Sixty of these a year connect a ball nut to a carriage plate that runs sideways along a beam. At rated torque the drive pushes with 6 kN along the screw, and it can do so against an end stop.

Measure from the screw's axis, which is horizontal.
- The carriage plate has a channel 92 mm high whose floor is 27 mm in front of the axis. M6 screws reach through it at ±33 mm in height and ±15 mm along the screw.
- The beam's face is 28 mm behind the axis.
- Nut: 40 mm body; 62 mm flange with two flats 48 mm apart, which face the plate and the beam, and six M6 screws on a 51 mm circle, at 0, 45, 135, 180, 225 and 315° from the vertical. The flange sits on the left end.
- End stops: two 16 mm screw heads at ±30 mm in height stand 10 mm out of the beam and meet the right end.
- A switch flush with the beam's face detects the part within 2 mm.

The nut must keep its place after the plate has been taken off.

The narrow space between channel and beam sets the depth. I make the block 54 mm deep, 27 mm each way from the axis, so it seats on the channel's floor and passes the beam with 1 mm of air. That lies within the switch's 2 mm and covers 9 mm of the stops' heads.

It is 80 mm high, which leaves 6 mm above and below in the channel, and 50 mm long, milled from S235. The nut goes into a 40 mm bore with a lead-in, held by six M6 threads 12 mm deep.

Nothing in the channel blocks movement along the screw. Two 6 mm dowel holes at ±33 mm, midway between the M6 threads, take that force: 6,000 / (2 × 28.3) = 106 MPa of shear in the pins. They also bring the nut back to the same place after a strip-down.

The part in CadQuery (millimetres):

```python
"""Width nut housing, drawn with the screw's axis upright.

The origin is on the axis, midway along the block. On the machine z points right along the screw, x down and -y to the carriage plate.
"""

import math
import cadquery as cq

DOWN = "<Z"
FRONT = "<Y"
SIDES = (-1, 1)
PITCH = {4: 0.7, 5: 0.8, 6: 1.0, 8: 1.25, 10: 1.5, 12: 1.75, 16: 2.0}
NUT_25 = (25, 40, 62, 10, 48, 51, 6, 41)
NUT_HOUSING_L = 50
WIDTH_HOUSING_W = 80
WIDTH_HOUSING_D = (27, 27)
WIDTH_HOUSING_SCREWS = [(a * 15, b * 33) for a in SIDES for b in SIDES]
WIDTH_HOUSING_DOWELS = [(0, s * 33) for s in SIDES]


def circle_of(diameter, angles):
    return [(diameter / 2 * math.cos(math.radians(a)), diameter / 2 * math.sin(math.radians(a))) for a in angles]


def nut_circle(nut):
    return circle_of(nut[5], (0, 45, 135, 180, 225, 315))


def drilled(body, face, spots, d, depth):
    """Holes into the face on one side of the body."""
    return body.faces(face).workplane(origin=(0, 0, 0)).pushPoints(spots).hole(d, depth)


def tapped(body, face, spots, m, depth):
    """Blind threads, with the core hole three pitches deeper."""
    body = drilled(body, face, spots, m, depth)
    return drilled(body, face, spots, m - PITCH[m], depth + 3 * PITCH[m])


def nut_housing(nut, width, front, back):
    """A block round a ball nut along z, with the nut's flange under it."""
    housing = (
        cq.Workplane("XY")
        .box(width, front + back, NUT_HOUSING_L, centered=(True, False, True))
        .translate((0, -front, 0))
        .faces(DOWN)
        .workplane(origin=(0, 0, 0))
        .hole(nut[1])
        .faces(DOWN)
        .edges("%CIRCLE")
        .chamfer(0.5)
    )
    return tapped(housing, DOWN, nut_circle(nut), nut[6], 2 * nut[6])


housing = nut_housing(NUT_25, WIDTH_HOUSING_W, *WIDTH_HOUSING_D)
housing = tapped(housing, FRONT, [(z, x) for x, z in WIDTH_HOUSING_SCREWS], 6, 14)
housing = drilled(housing, FRONT, [(z, x) for x, z in WIDTH_HOUSING_DOWELS], 6, 10)

result = housing
```
